- Front or rear leg of a six-legged toy, hanging from a hip. Both sides of the robot need it.
- Datum: hip axis, leg hanging straight down.
- Hip: turns on a fixed 6.4 mm pivot between two faces 5.4 mm apart.
- Knee, 32 mm below: carries the pivot of a drive link on its outer face. That pivot ends in a hexagon of 5.5 mm flats, 1.7 mm long, and an M3 screw runs through it to a locknut on the inner face.
- Foot, 58 mm below: a soft foot 16 mm across sits on the outer face, with a 5 mm round stem 1.3 mm long. An M2.5 screw and locknut hold it.
- Motion: 10° each way, about 110 times a minute.
- Loads: 25 N down on the foot, or 20 N fore and aft.
- 80,000 a year.

Right and left legs differ only in which face looks outward. I make both faces alike, and one mould then serves all four places. The knee has a 5.5 mm hexagon socket on each face, 1.7 mm deep: one takes the pivot, the other the locknut. The foot end has the same arrangement, 1.3 mm deep.

The leg is a polycarbonate I-section, 4.2 mm thick, with a 1.6 mm web and 1.5 mm rims. It cools evenly and the mould opens straight. Only hip and knee hubs reach 5 mm, so the leg rubs on small rings and keeps 0.4 mm of play between its faces. The hip bore is 6.6 mm.

The worst bending fore and aft is just below the knee. The foot meets the ground 8 mm below its own axis, so 20 N × 34 mm = 680 N mm acts on a shank 15 mm wide. With a modulus of 108 mm³ that is 6.3 MPa. The 25 N acts about 3 mm outside the leg's middle plane and bends it sideways: 75 N mm on a modulus of 11 mm³, or 7 MPa. Both are small beside the 60 MPa or so at which polycarbonate yields. The shank's width comes from the foot that it carries, not from strength.

The model, in build123d:

```python
"""Outer leg."""

import math
from build123d import *

DRAFT = 1
PLAY = 0.2
LEAD_IN = 0.3
THIGH, LEG = 32, 58  # hip to knee, hip to foot
WEB = 1.6
LINK_T, HUB_T, RIM, EDGE_R = 4.2, 5, 1.5, 0.5
PIVOT_D, HUB_D, M3_HOLE = 6.4, 9.6, 3.2
M3_NUT = (3, 5.5, 2.4, 1.6)
FOOT_NUT = (2.5, 5, 2, 0.75)
KEY_FLATS = M3_NUT[1]
SNUG = 0.06
FOOT_HOLE = 2.7
FOOT_NUT_BOSS_D = 8.4
EYE_R, SHANK_R = 8.6, 7.5
BULGE_CENTRE, NOTCH_R = (-11, -16), 9.5
SIDES = RIGHT, LEFT = -1, 1
CUT = Mode.SUBTRACT


def meet(a, reach_a, b, reach_b):
    """The point at those distances from a and b, on the left of the way from a to b."""
    a, way = Vector(a), Vector(b) - Vector(a)
    along = (reach_a ** 2 - reach_b ** 2 + way.length ** 2) / (2 * way.length)
    way = way.normalized()
    return a + way * along + way.rotate(Axis.Z, 90) * math.sqrt(reach_a ** 2 - along ** 2)


def belt(*rounds):
    """The outline of a belt laid anticlockwise round circles (centre, radius); a negative radius is a hollow."""
    rounds = [(Vector(c), r) for c, r in rounds]
    pairs = list(zip(rounds, rounds[1:] + rounds[:1]))
    normals = []
    for (a, ra), (b, rb) in pairs:
        cosine = (ra - rb) / (b - a).length
        normals.append((b - a).normalized().rotate(Axis.Z, -math.degrees(math.acos(round(cosine, 9)))))
    with BuildSketch(mode=Mode.PRIVATE) as outline:
        with BuildLine():
            for k, ((a, ra), (b, rb)) in enumerate(pairs):
                TangentArc(a + normals[k - 1] * ra, a + normals[k] * ra, tangent=normals[k - 1].rotate(Axis.Z, 90))
                if (a + normals[k] * ra - b - normals[k] * rb).length > 1e-4:
                    Line(a + normals[k] * ra, b + normals[k] * rb)
        make_face()
    return outline.sketch


def disc(d, at=(0, 0)):
    return Sketch([Face(Wire.make_circle(d / 2)).moved(Pos(*at))])


def hexagon(flats, at=(0, 0)):
    with BuildSketch(mode=Mode.PRIVATE) as outline:
        with Locations(at):
            RegularPolygon(flats / 2, 6, major_radius=False)
    return outline.sketch


def raised(outline, start, end, draft=0, mode=Mode.ADD):
    """Extrudes the outline from z = start to z = end; with draft it narrows on the way."""
    solid = extrude(outline, abs(end - start), dir=(0, 0, 1), taper=draft, mode=Mode.PRIVATE)
    return add((solid if end > start else solid.mirror(Plane.XY)).moved(Pos(0, 0, start)), mode=mode)


def mouth(d, z, way, at=(0, 0)):
    """The lead-in of a hole that starts at z and runs the given way."""
    raised(disc(d + 2 * LEAD_IN, at), z, z + way * 2 * LEAD_IN, 45, CUT)


def hex_socket(flats, z, floor, at=(0, 0)):
    """Keeps a nut or a bush from turning; it opens at z with a lead-in."""
    raised(hexagon(flats, at), z, floor, mode=CUT)
    raised(hexagon(flats + 2 * LEAD_IN, at), z, z + math.copysign(2 * LEAD_IN, floor - z), 45, CUT)


def corners(outline):
    """The vertices at which an outline turns sharply."""
    def sharp(vertex):
        a, b = (edge.tangent_at(Vector(vertex)) for edge in outline.edges() if any((Vector(v) - Vector(vertex)).length < 1e-5 for v in edge.vertices()))
        return a.cross(b).length > 0.05
    return [vertex for vertex in outline.vertices() if sharp(vertex)]


def ribbed(outline, thick, rim, lands, level=0):
    """A plate of I-section: a web inside a rim. The lands keep the full thickness."""
    with BuildSketch(mode=Mode.PRIVATE) as panel:
        add(outline)
        offset(amount=-rim)
        for land in lands:
            add(land, mode=CUT)
        if lands:
            fillet(corners(panel.sketch), 0.6)
    with BuildPart(mode=Mode.PRIVATE) as half:
        raised(outline, 0, thick / 2, DRAFT)
        fillet(half.faces().sort_by(Axis.Z)[-1].edges(), EDGE_R)
        raised(panel.sketch, thick / 2, WEB / 2, 2 * DRAFT, CUT)
        mirror(about=Plane.XY)
    add(half.part.moved(Pos(0, 0, level)))


def hub(at, ring_r):
    """A hub inside a ring, with a groove between them."""
    for way in SIDES:
        raised(disc(2 * (ring_r - RIM), at), way * LINK_T / 2, way * WEB / 2, 2 * DRAFT, CUT)
        raised(disc(HUB_D, at), 0, way * HUB_T / 2, DRAFT)


def eye(at, ring_r):
    """A hub that turns on a pivot bush."""
    hub(at, ring_r)
    raised(disc(PIVOT_D + PLAY, at), -HUB_T, HUB_T, mode=CUT)
    for way in SIDES:
        mouth(PIVOT_D + PLAY, way * HUB_T / 2, -way, at)


def knuckle(at):
    """A hub with a socket on each face: one takes the pivot bush, the other its locknut."""
    hub(at, SHANK_R)
    raised(disc(M3_HOLE, at), -HUB_T, HUB_T, mode=CUT)
    for way in SIDES:
        hex_socket(KEY_FLATS + SNUG, way * HUB_T / 2, way * WEB / 2, at)


def ankle(at):
    """A socket on each face: one takes the foot's stem, the other its locknut."""
    for way in SIDES:
        raised(disc(2 * (SHANK_R - RIM), at), way * LINK_T / 2, way * WEB / 2, 2 * DRAFT, CUT)
        raised(disc(FOOT_NUT_BOSS_D, at), 0, way * LINK_T / 2, DRAFT)
        hex_socket(FOOT_NUT[1] + SNUG, way * LINK_T / 2, way * WEB / 2, at)
    raised(disc(FOOT_HOLE, at), -WEB, WEB, mode=CUT)


def shank_blend(bulge, way):
    """The small hollow where a bulge runs into the straight shank."""
    (x, y), r, blend = *bulge, 1.5
    across = way * (SHANK_R + blend)
    return (across, y - math.sqrt((r + blend) ** 2 - (across - x) ** 2)), -blend


hip, knee, foot = (0, 0), (0, -THIGH), (0, -LEG)
bulge = BULGE_CENTRE, math.hypot(*BULGE_CENTRE) + EYE_R
notch = meet(knee, SHANK_R + NOTCH_R, hip, EYE_R + NOTCH_R), -NOTCH_R
outline = belt((hip, EYE_R), notch, (knee, SHANK_R), (foot, SHANK_R), shank_blend(bulge, 1), bulge)
with BuildPart() as leg:
    ribbed(outline, LINK_T, RIM, [disc(2 * EYE_R - 0.4, hip), disc(2 * SHANK_R - 0.4, knee), disc(2 * SHANK_R - 0.4, foot)])
    eye(hip, EYE_R)
    knuckle(knee)
    ankle(foot)

result = leg.part
```
